Five cables, 3 to 5 mm thick, pass through the middle of a robot's hollow roll gearbox. Something has to keep them away from the fast-turning input and keep the grease out of their way. Distances run backwards from the front face of the output adapter, to which the part is fixed.

- Adapter: 28 mm bore, three M4 threads on a 43 circle, and an O-ring of 32 mm bore in its face.
- Gearbox bore: 36 mm; the input wheel behind it has a 32 mm bore and runs at up to 3,000 rpm.
- Housing: a hole of 30 mm, then a lip seal for a 28 mm shaft, lying 92 to 99 mm back.
- The part turns ±180° with the output, at up to 60 rpm.
- The cables twist inside and mustn't chafe.
- Assembly pushes it through the seal blind.

A plain flanged tube does all of this. It is turned from C45, because the rear end is a seal's running surface and aluminium would wear there. Turning alone isn't enough for the seal, though: soft steel with tool marks wears the lip and lets grease past. So the outside from 90 to 97 mm back, where the lip runs, is induction-hardened to at least 45 HRC and then plunge-ground to Ra 0.2 to 0.8 µm, at the same 27.96 mm. Plunge grinding leaves no spiral marks to carry grease under the lip.

The outside is 27.96 mm, which slides into the adapter's bore and suits the seal. That leaves 2 mm to the spinning wheel all round and 1 mm in the housing's hole. The bore is 24 mm, so the wall is about 2 mm and the five cables have room to twist.

The tube is 99 mm long behind the flange and ends level with the back of the seal. Its last 2 mm taper by 0.8 a side, so the end enters the lip without catching it.

The flange is 52 mm across and 3 thick. It covers the O-ring and takes three M4 screws. Both mouths of the bore are chamfered for the cables, the front one by 1 mm.

The part in CadQuery (millimetres):

```python
"""Cable sleeve."""

import cadquery as cq

LEAD = 0.5  # lead-in chamfer of bores and spigots
PLAY = 0.04  # a spigot is this much under its bore
CLEARANCE = {4: 4.5}
SLEEVE_D = 28  # from 90 to 97 back it is the seal's track: induction-hardened to at least 45 HRC, then plunge-ground to Ra 0.2 to 0.8
SLEEVE_BORE = 24
SLEEVE_FLANGE = (52, 3)
SLEEVE_LENGTH = 99
SLEEVE_SCREWS = (43, 3, 4)  # pitch circle, count, size

radius, inside, (flange, top) = (SLEEVE_D - PLAY) / 2, SLEEVE_BORE / 2, SLEEVE_FLANGE
circle, count, size = SLEEVE_SCREWS

sleeve = (
    cq.Workplane("XZ")
    .polyline([
        (inside, top - 1),
        (inside + 1, top),
        (flange / 2, top),
        (flange / 2, 0),
        (radius, 0),
        (radius, 2 - SLEEVE_LENGTH),
        (radius - 0.8, -SLEEVE_LENGTH),
        (inside + LEAD, -SLEEVE_LENGTH),
        (inside, LEAD - SLEEVE_LENGTH),
    ])
    .close()
    .revolve(360, (0, 0, 0), (0, 1, 0))
)

holes = (
    cq.Workplane("XY", origin=(0, 0, -1))
    .polarArray(circle / 2, 0, 360, count)
    .circle(CLEARANCE[size] / 2)
    .extrude(top + 2)
)

result = sleeve.cut(holes)
```
